Four legs carry a 180 kg welding robot on a low stand that is welded together and bolted to the floor.

- Heights from the floor: the foot plate's upper face is at 12 mm, the top plate's underside at 341 mm. The leg is welded to both.
- Leg centres stand at x = ±200, y = ±220 mm.
- Two rails, 50 wide and 70 high, are welded to two neighbouring sides of each leg, directly under the top plate. Each rail's middle lies 4 mm outward of the leg's middle, and its whole width needs a flat face.
- The leg stays within 80 mm square.
- Worst load per leg, when an axis hits its stop: 6 kN along it and 2 kN sideways at the top, along a diagonal.
- Dry workshop. 1,200 a year.

A plain length of square tube does this: S235 welds well, and two square saw cuts finish the piece. The length is 341 − 12 = 329 mm.

The rails fix the width. A rail's outer edge lies 25 + 4 = 29 mm from the leg's middle. Ordinary cold-formed tube with a 4 mm wall has corners of 6.4 to 9.6 mm. A 70 mm tube may thus be flat to only 35 − 9.6 = 25.4 mm, and the rail would miss its flat face by up to 3.6 mm. So the leg is an 80 mm tube, the full width allowed. It is flat to at least 40 − 9.6 = 30.4 mm, which takes the whole rail with 1.4 mm to spare, and the weld fills the slight gap where the corner begins. The corners are drawn at 8 mm, the middle of their range.

Between these legs the rails are 400 − 80 = 320 mm and 440 − 80 = 360 mm long, 10 mm shorter than between 70 mm legs. I ask this of the rails' designer.

The wall is 4 mm. If I ignore the help of the rails and treat the leg as a cantilever, 2 kN × 329 mm is 658 N·m. Across the diagonal, with about 20.9 cm³ section modulus, that gives 32 N/mm². The 6 kN adds about 5 N/mm². The sum is under a sixth of the yield stress, which leaves room for the welds and keeps the stand stiff. The leg needs no holes.

CAD program (OpenSCAD, mm):

```openscad
// Stand leg. The origin is the middle of the leg, 176.5 mm above the floor; z points up.

$fn = 96;

STAND_H = 360;
TOP_THICK = 19;  // plate 20, faced and drilled after welding
FOOT_THICK = 12;

// flat to 30.4 or more from its middle, as the rails' edges lie at 29
LEG_SIDE = 80;
LEG_WALL = 4;
LEG_R = 8;

LEG_L = STAND_H - TOP_THICK - FOOT_THICK;

module rounded_square(side, r) {
    offset(r = r)
        square(side - 2 * r, center = true);
}

linear_extrude(height = LEG_L, center = true)
    difference() {
        rounded_square(LEG_SIDE, LEG_R);
        rounded_square(LEG_SIDE - 2 * LEG_WALL, LEG_R - LEG_WALL);
    }
```
